When a palletizer's arm slews, its two long tubes tend to sway sideways independently, and flat members are wanted to join them at the nose, one low and one high. The tubes' inner faces stand 187 mm apart, and a nose plate closes their ends. A 50 mm wide rotary union on the sliding wrist comes up between them, its axis stopping 87 mm short of the nose plate and overrunning a little into a buffer, with its hose rising above it. At full reach, slewing pushes about 480 N sideways on a frame 1.8 m long; 240 pieces are needed a year.

In plan, tubes and ties form a frame whose corners must resist bending. The 480 N over 1.8 m puts about 216 Nm on each corner, or 108 Nm for each of two ties. I make the tie 8 mm thick and 80 mm deep along the arm: 108 Nm on 8 x 80²/6 mm³ is about 13 MPa at the weld. S235 plate is enough.

At 80 mm deep it would foul the rotary union, whose front comes within 62 mm of the nose plate. A round-ended notch, 64 mm wide and 46 mm deep, lets it in with 7 mm to each side and 28 mm ahead for the buffer's squeeze. The notch sits in the middle of the span, where the bending changes sign, so it costs little strength. The same shape serves low and high, since the hose needs the upper notch. It is laser-cut 187 mm long, to fit between the tubes, and welded.

CAD program (FreeCAD, mm):

```python
"""Nose tie. x = 0 is its notched rear edge, 80 mm behind the nose plate, and x runs toward that plate."""

import FreeCAD as App
import Part
from FreeCAD import Vector

ARM_W = 306
HOOD_T = 1.5
HOOD_GAP = 3
INSIDE_Y = ARM_W / 2 - HOOD_T
FRAME_Y = INSIDE_Y - HOOD_GAP
WEB_T = 5
BEAM_W = 50
BEAM_Y = FRAME_Y - WEB_T - BEAM_W / 2
BEAM_IN = BEAM_Y - BEAM_W / 2
BATTEN_T = 8
NOSE_TIE_L = 80
NOSE_NOTCH = (46, 64)

deep, wide = NOSE_NOTCH
r = wide / 2
outline = Part.makePolygon([
    Vector(deep - r, -r, 0),
    Vector(0, -r, 0),
    Vector(0, -BEAM_IN, 0),
    Vector(NOSE_TIE_L, -BEAM_IN, 0),
    Vector(NOSE_TIE_L, BEAM_IN, 0),
    Vector(0, BEAM_IN, 0),
    Vector(0, r, 0),
    Vector(deep - r, r, 0),
])
notch_end = Part.Arc(Vector(deep - r, r, 0), Vector(deep, 0, 0), Vector(deep - r, -r, 0)).toShape()
tie = Part.Face(Part.Wire(outline.Edges + [notch_end])).extrude(Vector(0, 0, BATTEN_T))

result = tie
Part.show(result)
```
